A floor mirror's glass is held from behind by a removable back. It protects the silvering and presses the pane forward. Dimensions are from the frame's centre, with the frame 936 mm high and 240 mm wide.

- Recess in the frame's back: 926 × 230 mm and 6 mm deep. A pad 60 mm high juts 14 mm into it from each long side, centred 20 mm above the middle, with 6.5 mm corner radii. The pads carry the pivots and stay in place when the back comes off.
- The pane's back face is 2 mm below the recess floor. Foam strips between the two, 3 mm thick when free, push back with 130 N in all.
- Pilot holes for 3 mm countersunk screws with 6 mm heads: 108.5 mm either side at heights ±84, ±252 and ±420 mm; and 456.5 mm above and below, at ±55 mm across.
- Nothing may stand proud of the frame's back.
- Annual quantity: 200.

The board should be light, flat and steady in size, because the recess hardly gives it room to grow. Plywood does that; solid wood 229 mm wide would swell and shrink across the grain.

I use 4 mm stock sheet, 925 × 229 mm, which leaves 0.5 mm all round. Drawn down on the recess floor, it squeezes the foam from 3 to 2 mm. Its outside stays 2 mm below the frame's back.

Two notches, 61 mm long and 14 mm deep, clear the pads, so the board lifts straight out while the frame still hangs on its pivots. Their corners have the recess's 6.5 mm radius.

The sixteen holes are 3.4 mm, countersunk to 6 mm so that the heads lie flush. Each screw holds about 130 / 16 = 8 N. Holes, countersinks and outline are cut on the router with the sheet held flat.

CAD program (FreeCAD, mm):

```python
"""Backboard. The outside is z = 0; x points up the frame, from its centre."""

import FreeCAD as App
import Part
from FreeCAD import Vector

HEIGHT, PIVOT_Z = 1125, 677
FRAME_L, FRAME_W, FACE = 936, 240, 26
REBATE_W = 7
LAND = FACE - REBATE_W
RIM = 5  # stands round the backboard's recess
PAD_L, PAD_R = 60, 6.5  # the frame's pads, which carry the pivots: height and corner radius
PIVOT_RISE = PIVOT_Z - (HEIGHT - FRAME_L / 2)  # above the frame's middle
BOARD_T, BOARD_ROOM = 4, 0.5
SCREW_HEAD_D = 6
SCREW_HOLE = 3.4
BOARD_SCREW_IN = 11.5
STILE_ROW, RAIL_ROW = (6, 168), (2, 110)  # count and pitch of the backboard's screws


def centred_box(length, width, x=0, y=0):
    return Part.makeBox(length, width, BOARD_T, Vector(x - length / 2, y - width / 2, 0))


def back_outline(room=0):
    """The backboard's recess in the frame; with room, the backboard."""
    outline = centred_box(FRAME_L - 2 * (RIM + room), FRAME_W - 2 * (RIM + room))
    for y in (-FRAME_W / 2, FRAME_W / 2):
        outline = outline.cut(centred_box(PAD_L + 2 * room, 2 * (LAND + room), PIVOT_RISE, y))
    corners = [
        e
        for e in outline.Edges
        if e.BoundBox.ZLength > BOARD_T / 2 and abs(e.CenterOfMass.x) < FRAME_L / 4
    ]
    return outline.makeFillet(PAD_R, corners)


def screw_hole(x, y):
    hole = Part.makeCylinder(SCREW_HOLE / 2, BOARD_T + 1, Vector(x, y, 0))
    head = Part.makeCone(SCREW_HEAD_D / 2, 0, SCREW_HEAD_D / 2, Vector(x, y, 0))
    return hole.fuse(head)


board = back_outline(BOARD_ROOM)

stile_count, stile_pitch = STILE_ROW
for i in range(stile_count):
    x = (i - (stile_count - 1) / 2) * stile_pitch
    for y in (-FRAME_W / 2 + BOARD_SCREW_IN, FRAME_W / 2 - BOARD_SCREW_IN):
        board = board.cut(screw_hole(x, y))

rail_count, rail_pitch = RAIL_ROW
for i in range(rail_count):
    y = (i - (rail_count - 1) / 2) * rail_pitch
    for x in (-FRAME_L / 2 + BOARD_SCREW_IN, FRAME_L / 2 - BOARD_SCREW_IN):
        board = board.cut(screw_hole(x, y))

result = board.removeSplitter()
Part.show(result)
```
